While a breaker's control voltage is present, a coil holds this plunger against a steel pole; when the voltage fails, a spring must drive it 7 mm to press down the trip bar. Take the plunger's tip, drawn in, as datum: the pole there has a 90° conical recess, a 12.2 mm guide bore runs from 24 to 37 mm and ends at a 3 mm wall with a 4.2 mm hole, and the trip bar waits at 63 mm. The spring is 6 mm outside and starts 12 mm inside the pole; it must push with about 31 N drawn in and 17 N at the end of the stroke, which takes a length of 30 mm drawn in. The yearly need is 1,500.

The plunger carries the coil's flux, so it has to be soft magnetic steel, and free-cutting steel turns cheaply. I turn body and push pin in one piece, so no joint can work loose under the spring's blows. Thin nickel protects it and slides in the guide.

The body is 12 mm in diameter and 30 mm long. It stops against the end wall after exactly 7 mm. The pin is 4 mm thick and 32 mm long. It ends at 62 mm, 1 mm short of the trip bar, so the bar is free while the voltage is present and is pushed 6 mm when it fails.

A 45° cone brings the tip down to 7.5 mm and fits the pole's recess. This raises the pull while the gap is still wide. The spring sits in a 6.5 mm bore 18 mm deep, which with the 12 mm inside the pole gives the 30 mm it needs. The bore leaves a rim of only 0.5 mm at the tip.

The part in FreeCAD (millimetres):

```python
"""Undervoltage plunger."""

import FreeCAD as App
import Part
from FreeCAD import Vector

EYE_R = 3.5
OPEN_LATCH = (25, 247)
TRIP_BAR_T = 2
TRIP_BAR_SEAT = 3
DECK_Z = 272
DECK_T = 3
COIL_L = 58
COIL_END = 3
COIL_STROKE = 7
PLUNGER_D = 12
PLUNGER_L = 30
PLUNGER_TIP = 7.5
PUSH_PIN = 4
PIN_GAP = 0.5
SPRING_BORE = 6.5
POLE_FACE = COIL_L - COIL_END - PLUNGER_L - COIL_STROKE
FIRING_BORE = 18

DECK_TOP = DECK_Z + DECK_T


def pin_reach(latch):
    """How far the pin stands out beyond the end wall, drawn in: it ends 1 mm short of the trip bar. The else branch serves another coil's pin."""
    return DECK_TOP - latch[1] - (TRIP_BAR_SEAT + TRIP_BAR_T + 2 * PIN_GAP if latch == OPEN_LATCH else EYE_R + PIN_GAP)


def make_undervoltage_plunger():
    """Its spring keeps the trip bar down, and so bars closing, until the control voltage draws it back onto the cone pole.

    The tip, the brief's datum, lies at z = 18 here, and the pin points along +z.
    """
    tip_l = (PLUNGER_D - PLUNGER_TIP) / 2
    pin_l = COIL_STROKE + COIL_END + pin_reach(OPEN_LATCH)
    tip = Part.makeCone(PLUNGER_TIP / 2, PLUNGER_D / 2, tip_l, Vector(0, 0, POLE_FACE))
    body = Part.makeCylinder(PLUNGER_D / 2, PLUNGER_L - tip_l, Vector(0, 0, POLE_FACE + tip_l))
    pin = Part.makeCylinder(PUSH_PIN / 2, pin_l, Vector(0, 0, POLE_FACE + PLUNGER_L))
    bore = Part.makeCylinder(SPRING_BORE / 2, FIRING_BORE, Vector(0, 0, POLE_FACE))
    return tip.multiFuse([body, pin]).cut(bore).removeSplitter()


result = make_undervoltage_plunger()
Part.show(result)
```
